Intermediate wheel of a small servo gearbox, 50,000 a year. Its pin is held in a nylon tower that rises inside the wheel's own space.
- Datum: underside of the teeth, on the axis; z up, mm.
- Input: steel pinion, 11 teeth, module 0.3, 20°, shift +0.4, at 9.0 centres, teeth from z = -0.4 to 1.7. Ratio 49:11.
- Tower: about 5.9 diameter up to z = 1.35, then 4.2 up to z = 3.75. This part rests on its top.
- Output: a pinion on the same axis, full teeth from z = 6.5 up. Its ten teeth (module 0.4, 20°, shift +0.4) continue down as stubs, 4.2 across, to z = 3.8.
- On the input pinion's axis: a 6.2 diameter pinion from z = 1.9 up, and a 14.5 wheel from z = 6.9 up.
- Torque 0.2 N m at full load; greased.

The tower occupies the middle of this wheel, so the wheel becomes a bell. A 6.5 mm bore, 3.8 mm deep, drops over the tower with 0.3 mm all round, and the bell's ceiling rests on the tower's top.

Above the ceiling, 2.7 mm of metal takes the pinion's stubs in a broached bore, 0.01 mm tight. The hub is 8.4 mm across, leaving a wall of 0.95 mm, and stops at 6.5 mm, 0.4 mm under the neighbouring wheel that overlaps it.

The 49 teeth of module 0.3 are only 1.5 mm wide, so the larger pinion on the next axis passes 0.4 mm above them. At the rim 0.2 N m is 27 N, or 60 MPa across face and module before tooth form. Brass carries that, and it turns, broaches and hobs quickly without heat treatment, which matters on a part with this much turning.

The part in CadQuery (millimetres):

```python
"""Second wheel. A bell that reaches down over the deck's tower."""

import math
import cadquery as cq

STAGES = [(0.3, 9, 45), (0.3, 11, 49), (0.4, 10, 35), (0.5, 10, 33)]
TOOTH_FORMS = [(20, 0.4, 0.02), (20, 0.4, 0.02), (20, 0.4, 0.015), (25, 0.2, 0.01)]
DECK_Z = -5.5
LEAST_WALL = 0.8
THRUST_GAP, GEAR_GAP = 0.05, 0.4
BUSH_L = 1.8
TOOTH_PRESS = 0.01
FIRST_FACE = 1.2
SECOND_FACE = 1.5
OUTPUT_FACE = 4.5
SECOND_SEAT = (4.2, 3.5)
SECOND_HUB_D, SECOND_HUB_EDGE, SECOND_BELL_D, SECOND_BELL_H = 8.4, 0.5, 6.5, 3.8
EDGE = 0.15  # chamfer of the small turned pieces
DECK_BUSH_Z = DECK_Z + LEAST_WALL
FIRST_Z = DECK_BUSH_Z + BUSH_L + THRUST_GAP
SECOND_Z = FIRST_Z + FIRST_FACE + GEAR_GAP
THIRD_Z = SECOND_Z + SECOND_FACE + GEAR_GAP
OUTPUT_Z = THIRD_Z + 2 * THRUST_GAP
OUTPUT_TOP = OUTPUT_Z + OUTPUT_FACE
SECOND_HUB_H = OUTPUT_TOP - SECOND_Z


def tip_d(module, teeth, shift):
    return module * (teeth + 2 + 2 * shift)


def pinion_teeth(stage):
    (module, teeth, _), (angle, shift, backlash) = STAGES[stage], TOOTH_FORMS[stage]
    return module, teeth, shift, angle, backlash


def wheel_teeth(stage):
    (module, _, teeth), (angle, shift, backlash) = STAGES[stage], TOOTH_FORMS[stage]
    return module, teeth, -shift, angle, backlash


def gear_outline(module, teeth, shift, angle, backlash):
    """Involute spur teeth, the first of them on +x."""
    alpha = math.radians(angle)
    tip = tip_d(module, teeth, shift) / 2
    root, base = tip - 2.25 * module, module * teeth / 2 * math.cos(alpha)
    thickness = module * (math.pi / 2 + 2 * shift * math.tan(alpha)) - backlash
    foot = root + 0.25 * module  # the root is rounded below this
    start = max(foot, base)
    radii = [start + (tip - start) * (k / 4) ** 1.5 for k in range(5)]

    def point(radius, tooth, side):
        roll = math.acos(min(base / radius, 1))
        half = thickness / (module * teeth) + math.tan(alpha) - alpha - math.tan(roll) + roll
        turn = 2 * math.pi * tooth / teeth + side * half
        return radius * math.cos(turn), radius * math.sin(turn)

    outline = cq.Workplane("XY").moveTo(*point(foot, 0, -1))
    for k in range(teeth):
        if foot < base:
            outline = outline.lineTo(*point(base, k, -1))
        outline = (
            outline.spline([point(r, k, -1) for r in radii[1:]], includeCurrent=True)
            .threePointArc(point(tip, k, 0), point(tip, k, 1))
            .spline([point(r, k, 1) for r in radii[-2::-1]], includeCurrent=True)
        )
        if foot < base:
            outline = outline.lineTo(*point(foot, k, 1))
        outline = outline.threePointArc(point(root, k + 0.5, 0), point(foot, k + 1, -1))
    return outline.close()


def toothed_bore(stage, stub_d, height):
    """The broached bore of a wheel, which grips the stub teeth of that stage's pinion."""
    *form, backlash = pinion_teeth(stage)
    stub = cq.Workplane("XY").circle((stub_d - TOOTH_PRESS) / 2).extrude(height)
    return gear_outline(*form, backlash + TOOTH_PRESS).extrude(height).intersect(stub)


hub = (
    cq.Workplane("XY")
    .circle(SECOND_HUB_D / 2)
    .extrude(SECOND_HUB_H)
    .faces(">Z")
    .edges()
    .chamfer(SECOND_HUB_EDGE)
)
bell = cq.Workplane("XY").circle(SECOND_BELL_D / 2).extrude(SECOND_BELL_H)

result = (
    gear_outline(*wheel_teeth(1))
    .extrude(SECOND_FACE)
    .union(hub)
    .cut(bell)
    .faces(">Z")
    .workplane(origin=(0, 0, SECOND_HUB_H))
    .cskHole(SECOND_SEAT[1], SECOND_SEAT[1] + 2 * EDGE, 90)
    .cut(toothed_bore(2, SECOND_SEAT[0], SECOND_HUB_H))
)
```
